- Holds a 50 mm square tool bar across the head of a front lift, so that it can be slid sideways and clamped again.
- The head is two upright plates, 8 thick, with inner faces 100 apart. The part is fixed through both, centred between them.
- Tool load: 150 kg, centred 149 mm to one side of the head's middle.
- The clamp acts from above, with an M12 screw in a round threaded pad 28 across. The pad must stay clear of the plates.
- Painted bars, soil and rain; adjusted in the field with one spanner.
- 80 a year.

Standard box section already has the shape of a socket. A 60 × 60 × 4 tube in S355 is 52 mm inside, so a painted 50 mm bar slides with 1 mm on each side. That holds only without the weld seam, which in ordinary tube stands up inside by a millimetre or more and can jam the bar: order the tube with its inner seam removed.

The off-centre tool makes 150 × 9.81 × 0.149 = 219 N m. The tube's section modulus is about 14,500 mm³ with its rounded corners, which gives 15 MPa. Over a length of 190 mm the load presses down with about 1.9 kN at the end nearer the tool and up with 0.4 kN at the other, so the bar isn't pinched hard.

The tube stands 37 mm out of each plate. One 13.5 mm hole through its top wall, 80 from the middle, lets the clamp screw in. The pad there keeps 8 mm from the plate. Sawing and one drilled hole are all the work.

CAD program (CadQuery, mm):

```python
"""Bar socket."""

import cadquery as cq

SOCKET = 60
TUBE_WALL = 4
SOCKET_L, SOCKET_SCREW_Y = 190, 80
CLEAR = {3: 3.4, 4: 4.5, 5: 5.5, 6: 6.6, 8: 9, 10: 11, 12: 13.5, 16: 17.5, 20: 22}  # clearance holes; a hole at a thread's own size is tapped


def box_section(w, h, wall, length):
    outer = cq.Workplane("XY").box(w, length, h).edges("|Y").fillet(2 * wall)
    inner = cq.Workplane("XY").box(w - 2 * wall, length, h - 2 * wall).edges("|Y").fillet(wall)
    return outer.cut(inner)


socket = (
    box_section(SOCKET, SOCKET, TUBE_WALL, SOCKET_L)
    .copyWorkplane(cq.Workplane("XY", origin=(0, 0, SOCKET / 2)))
    .pushPoints([(0, SOCKET_SCREW_Y)])
    .hole(CLEAR[12], TUBE_WALL)
)

result = socket
```
